- Stiffens a robot's console, a level table with a screen that leans up from it at 45 degrees, against people's hands. Two per robot, 300 a year.
- Datum: the front post's axis, at the upper face of the console's bent 2 mm plate.
- The plate is level up to x 191.6, then rises at 45 degrees under the screen, whose top edge is at x 302.
- Two posts below hold it, at x 0 and 38, with M5 screws from above. A printer and a router hang under the plate on M4 screws at x 19, 51 and 127.
- Worst load: 254 N down at the screen's top edge.
- Above the level part a lid lies 26.5 over the plate. Under the screen 17 mm are free, square to it.
- A card reader's case lies 8 mm to one side of the spar's middle.

The load hangs 264 mm beyond the rear post, which makes 67 N m there. A bent bar would be weak at its knee, so I cut the whole angled shape from 12 mm 6061-T6 plate and stand it on edge.

The level part is 20 high. At the rear post's 5.5 mm hole 6.5 mm of width remains, and the stress is 67,000/433 = 155 MPa, below the alloy's yield. The M5 heads on top still pass under the lid. The leaning part has less room, so it is 15 high; at the knee it sees about 65 MPa. A 20 mm radius eases the inner corner.

12 mm of thickness leaves 2 mm to the card reader. Bonded along the plate, the spar also keeps the sheet from flexing. The holes are drilled through its edge, so the same screws that hang printer and router pass through it.

The part in build123d (millimetres):

```python
"""Console spar. It is bonded along the console plate and screwed through it to two stays. Drawn from the side, y up, in the robot's frame: the front post's axis is at x -423, the plate's upper face at y 1042."""

import math
from build123d import *

MAST_X = -404
PORT_X, PORT_Y = 19, (-73, 0, 73)  # screw ports in the robot's mast, on which the posts stand
HEAD_TOP = 1040
SPAR_T, SPAR_H, SPAR_X, SPAR_SHORT = 12, (20, 15), -431, 7  # two spars lie on the console plate, under table and screen
CONSOLE_X = -459
CONSOLE_T = 30
KNEE_X = -243
LEAN = 45
SCREEN_L = 173
CONSOLE_TOP, PLATE_T = HEAD_TOP + CONSOLE_T, 2
STAYS = [(MAST_X + s * PORT_X, y) for s in (-1, 1) for y in PORT_Y[::2]]
PRINTER_SCREWS = [(MAST_X, y) for y in PORT_Y[::2]]
ROUTER_AT = (-334, -76)
AERIAL_Z = 990
EAR = 9
ROUTER = (58, 25, HEAD_TOP - AERIAL_Z)
CLEAR = {3: 3.4, 4: 4.5, 5: 5.5, 6: 6.6, 8: 9}


def outline(points, plane=Plane.XY):
    """A polygon; a third number rounds that corner."""
    with BuildSketch(plane, mode=Mode.PRIVATE) as sketch:
        Polygon(*[p[:2] for p in points], align=None)
        for p in points:
            if len(p) > 2:
                fillet(sketch.vertices().sort_by_distance((p[0], p[1], 0))[0], p[2])
    return sketch.sketch


def moved(points, x, y):
    return [(x + p[0], y + p[1]) for p in points]


def ears(size, at=(0, 0), across=False):
    """Where the two screws of an electrical unit go."""
    reach = size[0] / 2 + EAR
    return moved([(0, -reach), (0, reach)] if across else [(-reach, 0), (reach, 0)], *at)


def spun(section):
    """A solid of revolution about Z from its half section (radius, z)."""
    return Solid.revolve(Face(Wire.make_polygon([(r, 0, z) for r, z in section])), 360, Axis.Z)


def cut(tool, points, plane=Plane.XY):
    """Sinks a tool that points to -z at the points of a plane."""
    add([tool.moved(plane.location * Pos(*p)) for p in points], mode=Mode.SUBTRACT)


def bore(d, depth):
    return spun([(0, 0), (d / 2, 0), (d / 2, -depth), (0, -depth)])


SCREEN = Plane((KNEE_X, 0, CONSOLE_TOP), (0, -1, 0), (-math.sin(math.radians(LEAN)), 0, math.cos(math.radians(LEAN))))  # x across, y up the glass
TABLE = Plane((KNEE_X, 0, CONSOLE_TOP), (0, 1, 0), (0, 0, 1))  # x across, y toward the front
SHELL_DEEP = CONSOLE_T - PLATE_T
CONSOLE_HALVES = [(TABLE, KNEE_X - CONSOLE_X, 24), (SCREEN, SCREEN_L, 20)]  # face, length, corner


def console_line(deep, short=0):
    """The console's side view, that deep under its faces."""
    ends = [face.from_local_coords((0, length - short, -deep)) for face, length, _ in CONSOLE_HALVES]
    return [(ends[0].X, ends[0].Z), (KNEE_X + deep * math.tan(math.radians(LEAN / 2)), CONSOLE_TOP - deep), (ends[1].X, ends[1].Z)]


ROUTER_SCREWS, SPAR_TOP = [(x, PORT_Y[0]) for x, _ in ears(ROUTER, ROUTER_AT)], HEAD_TOP + PLATE_T + SPAR_H[0]
SPAR_HOLES = {5: [x for x, _ in STAYS[::2]], 4: [x for x, _ in PRINTER_SCREWS[:1] + ROUTER_SCREWS]}

(_, foot), heel, tip = console_line(SHELL_DEEP, SPAR_SHORT)
x, z = console_line(SHELL_DEEP - SPAR_H[1], SPAR_SHORT)[2]
knee = x - (z - SPAR_TOP) / math.tan(math.radians(LEAN))
with BuildPart() as spar:
    extrude(outline([(SPAR_X, foot), (*heel, 4), tip, (x, z, 4), (knee, SPAR_TOP, 20), (SPAR_X, SPAR_TOP)]), SPAR_T)
    for d, xs in SPAR_HOLES.items():
        cut(bore(CLEAR[d], SPAR_H[0]), [(at, -SPAR_T / 2) for at in xs], Plane((0, SPAR_TOP, 0), (1, 0, 0), (0, 1, 0)))

result = spar.part
```
